Each phase of a class 0.5S energy meter has a small current transformer round a straight conductor that carries up to 6 A at 50 Hz. Design its magnetic core.

- It carries 2,000 turns of copper wire, 0.08 mm bare and about 0.1 mm over the enamel, wound directly on it.
- The secondary passes 3 mA through about 200 ohm, burden and wire together.
- The wound core lies in a ring-shaped plastic trough: 9.1 mm inner and 17.5 mm outer diameter at the floor. Solder pins cross the trough 6.4 mm above its floor.
- Air in the cabinet reaches 55 °C.
- Three a meter, 150,000 a year.

Class 0.5S needs a core that takes very little magnetising current, so it is wound from nanocrystalline ribbon. A closed ring has no air gap, and the conductor passes through its middle.

The ring is 15.3 mm outside, 11.3 mm inside and 4 mm high, a section of 2 x 4 = 8 mm². At 3 mA x 200 ohm = 0.6 V the flux density is 0.6 / (4.44 x 50 x 2,000 x 8e-6 x 0.8) = 0.21 T, far from saturation.

These sizes leave 0.8 mm all round: 0.1 for a coating and 0.7 for the wire. In the bore, 2,000 wires take 16 of 23 mm², a fill of 0.7. Wound, the core measures 9.7 to 16.9 mm across and 5.6 mm high, which clears the trough's walls and the pins.

The ribbon is cast amorphous and wound on a mandrel. The ring is then annealed at about 550 °C in inert gas, which gives it its fine grain and high permeability but leaves it brittle. Last, it is coated with epoxy powder, so that its edges do not cut the enamel. Accuracy is to be tested on wound samples.

CAD program (build123d, mm):

```python
"""CT core. z = 0 is the underside of the trough, 0.9 below its floor; the core starts 0.8 above the floor, to leave room for the wire."""

from build123d import *

CUP_WALL = 0.9
COIL_D = 16.9
COIL_BORE = 9.7
COIL_L = 5.6
COIL_BUILD = 0.8
CUT = Mode.SUBTRACT


def ring(d, bore, z, mode=Mode.ADD):
    with BuildSketch(Plane.XY.offset(z[0])) as plan:
        Circle(d / 2)
        Circle(bore / 2, mode=CUT)
    extrude(plan.sketch, z[1] - z[0], mode=mode)


with BuildPart() as core:
    ring(COIL_D - 2 * COIL_BUILD, COIL_BORE + 2 * COIL_BUILD, (CUP_WALL + COIL_BUILD, CUP_WALL + COIL_L - COIL_BUILD))

result = core.part
```
